- Rotating top of an outrunner motor on a cargo drone. It joins magnet ring, shaft and propeller.
- Datum: propeller seat at z = 0, axis upright.
- Propeller hub: four M4 screws on a 23 mm circle, reaching 6 mm below the seat. Two bolt heads, 10 mm wide, hang 3.5 mm below it, 28 mm off the axis.
- Shaft: 12 mm, pressed, with a head 15 mm wide and 1.9 mm high that must lie below the seat.
- Magnet ring: 86 mm bore, 90 mm outside, top at z = -6, bonded.
- Upper bearing's inner ring: 15.8 mm outside, top at z = -9.8. The fixed base round it reaches z = -8.6, with a 21 mm opening.
- Windings below need cooling air; their top is at z = -10.
- 4.5 N m peak, 118 N of lift, 3,500 rpm, outdoors.
- Make 4,000 yearly.

Runout here becomes vibration, so the bell is turned from 6061-T6, with magnet spigot and shaft seat cut in one chucking. Vents and screw holes follow on the mill.

A 32 mm boss stands 4.5 mm above the disc, which leaves 1 mm under the propeller's bolt heads. It also gives the four M4 threads more than their 6 mm. A recess, 15.5 mm wide and 2 mm deep, takes the shaft's head.

Below, a 15.5 mm neck passes the base's opening and rests on the bearing's inner ring only. The disc's underside at z = -8 clears the base by 0.6 mm.

The spigot is 85.95 mm, with a 90 mm rim as the ring's stop. Six curved vents, 16 mm wide, open the disc over the windings. The spokes between them are 4.8 mm at their narrowest and 3.5 mm thick; peak torque is only about 26 N on each.

CAD program (build123d, mm):

```python
"""Motor bell, axis upright. The propeller seat lies at z = 49 here, so all heights are 49 mm more than in the brief."""

import math
from build123d import *

LEAD_IN = 0.6
ROTOR_D = 90
ROTOR_BORE = 86
BEARING_BORE = 12
BEARING_W = 6
BEARING_Z, RING_SHOULDER_D = (8, 33.2), 15.5  # the lower bearing floats, the upper one is bonded
BELL_Z, BELL_STEP, BELL_TOP, BELL_BOSS_D, BELL_BOSS_Z = 41, 43, 44.5, 32, 49
BELL_VENTS, BELL_VENT_R, BELL_VENT_W, BELL_VENT_ARC = 6, 29, 16, 18
SHAFT_HEAD_D = 15
SHAFT_HEAD_H = 2
HUB_SCREW_R = 11.5


def polar(r, degrees, about=(0, 0)):
    return about[0] + r * math.cos(math.radians(degrees)), about[1] + r * math.sin(math.radians(degrees))


def turned(*points):
    """A solid turned about z from (radius, z) points."""
    with BuildPart() as part:
        with BuildSketch(Plane.XZ):
            Polygon(*points, align=None)
        revolve(axis=Axis.Z)
    return part.part


HUB_SCREWS = [Pos(*polar(HUB_SCREW_R, 45 + 90 * k)) for k in range(4)]
BASE_SEAT_TOP = BEARING_Z[1] + BEARING_W
GLUE_PLAY = 0.05
HEAD_Z, SPIGOT_R = BELL_BOSS_Z - SHAFT_HEAD_H, (ROTOR_BORE - GLUE_PLAY) / 2
BELL_UNDERSIDE = [(RING_SHOULDER_D / 2, BASE_SEAT_TOP), (RING_SHOULDER_D / 2, BELL_Z), (SPIGOT_R - 0.3, BELL_Z), (SPIGOT_R, BELL_Z + 0.3), (SPIGOT_R, BELL_STEP), (ROTOR_D / 2, BELL_STEP)]
BELL_TOPSIDE = [(ROTOR_D / 2, BELL_TOP - 0.6), (ROTOR_D / 2 - 0.6, BELL_TOP), (BELL_BOSS_D / 2, BELL_TOP), (BELL_BOSS_D / 2, BELL_BOSS_Z)]
BELL_BORE = [(SHAFT_HEAD_D / 2 + 0.25, BELL_BOSS_Z), (SHAFT_HEAD_D / 2 + 0.25, HEAD_Z), (BEARING_BORE / 2 + 0.5, HEAD_Z), (BEARING_BORE / 2, HEAD_Z - 0.5),
             (BEARING_BORE / 2, BASE_SEAT_TOP + LEAD_IN), (BEARING_BORE / 2 + LEAD_IN, BASE_SEAT_TOP)]

with BuildPart() as bell:
    add(turned(*BELL_UNDERSIDE, *BELL_TOPSIDE, *BELL_BORE))
    with BuildSketch(Plane.XY.offset(BELL_Z)):
        with PolarLocations(0, BELL_VENTS):
            SlotArc(Edge.make_circle(BELL_VENT_R, start_angle=-BELL_VENT_ARC / 2, end_angle=BELL_VENT_ARC / 2), BELL_VENT_W)
    extrude(amount=BELL_TOP - BELL_Z, mode=Mode.SUBTRACT)
    with Locations(*HUB_SCREWS):
        Hole(2)  # M4

result = bell.part
```
